When a pipe crawler drives with its camera low, the two cheeks beside the lens meet a wall first, and this part takes the knock on each cheek's front. From the camera's centre line, the flat front face runs from 29 to 43 mm sideways and 32 mm up and down, its outer corners cut off at a slant; two M2.5 threads lie 37 mm out, 12.5 mm above and below the centre. The lens front lies 2.5 mm behind that face when it looks ahead; tilted up or down by 43°, its edge reaches 10.9 mm ahead of that face. Grip limits the tracks' push to about 422 N, all of which may land on one cheek, in grit and sewage; 80 a year are wanted, replaceable without opening the camera.

A block screwed on from the front can be changed without touching any seal. I mill it from 6061 plate and powder-coat it.

It is 12 mm thick, so the lens front ends up 14.5 mm behind the first point of contact when it looks straight ahead. The outline runs from 30 to 42.5 mm sideways and 30 mm up and down, with slanted outer corners that stay on the cheek's flat. It is the same above and below the centre, so one part fits either cheek.

Two M2.5 screws sit in counterbores 9 mm deep. Their heads are 2.5 mm high, so they stay 6.5 mm below the surface that hits the wall. The 3 mm left under the heads lets screws 8 mm long reach 5 mm into the cheek.

The contact area is about 700 mm², so 422 N presses the cheek with only 0.6 MPa. The thickness is there for distance, not for strength.

The tilted lens sets that distance. A pad 6 mm thick is too short for it: between about 17° and 69° up or down, the lens's edge stands ahead of such a pad, by up to 4.9 mm, and takes the knock itself. At 12 mm the pad is 1.1 mm ahead of the lens at any tilt.

The part in build123d (millimetres):

```python
"""Cheek pad.

x runs sideways and z up from the camera's centre line. The cheek's front face lies at y = -422, and the pad stands on it toward -y.
"""

from functools import cache
from build123d import *

CLEARANCE = {2: 2.4, 2.5: 2.9, 3: 3.4, 4: 4.5, 5: 5.5, 6: 6.6}
CAP_HEAD = {2: 3.8, 2.5: 4.5, 3: 5.5, 4: 7, 5: 8.5}             # ISO 4762
CAMERA_FRONT = -422
CHEEK_IN = 29
PAD_THICK = 12                                                  # 1.1 ahead of the lens's edge at its worst tilt, 43 degrees
PAD_SCREWS = [(37, 12.5), (37, -12.5)]
CUT = Mode.SUBTRACT
FACING = {"+X": Plane.YZ, "-X": Plane((0, 0, 0), (0, 1, 0), (-1, 0, 0)), "-Y": Plane.XZ,
          "+Y": Plane((0, 0, 0), (1, 0, 0), (0, 1, 0)), "+Z": Plane.XY, "-Z": Plane((0, 0, 0), (1, 0, 0), (0, 0, -1))}


def on_y(y):
    """Sketch plane (x, z); extrusions run to the front."""
    return Plane.XZ.offset(-y)


def spots(way, level, points=((0, 0),)):
    """Places on a face that looks along way; each has its z pointing out of that face."""
    k = "XYZ".index(way[1])
    return [Pos(*p[:k], level, *p[k:]) * FACING[way].location for p in points]


def polygon(*points):
    with BuildSketch() as shape:
        Polygon(*points, align=None)
    return shape.sketch


def sink(places, section):
    """Cuts a round feature, given as (radius, depth) from its mouth down, at each place."""
    with BuildPart() as tool:
        revolve(Plane.XZ * polygon((0, -section[0][1]), *((r, -depth) for r, depth in section), (0, -section[-1][1])), Axis.Z)
    add([place * tool.part for place in places], mode=CUT)


def counterbore(places, size, sunk, depth):
    head, hole = round(CAP_HEAD[size] + 0.4, 1) / 2, CLEARANCE[size] / 2
    sink(places, [(head, 0), (head, sunk), (hole, sunk), (hole, depth)])


@cache
def make_cheek_pad():
    with BuildPart() as pad:
        half = [(CHEEK_IN + 1, 30), (38, 30), (42.5, 22)]
        extrude(on_y(CAMERA_FRONT) * polygon(*half, *((x, -z) for x, z in reversed(half))), PAD_THICK)
        counterbore(spots("-Y", CAMERA_FRONT - PAD_THICK, PAD_SCREWS), 2.5, PAD_THICK - 3, PAD_THICK)       # leaves 3 under the heads
    return pad.part


result = make_cheek_pad()
```
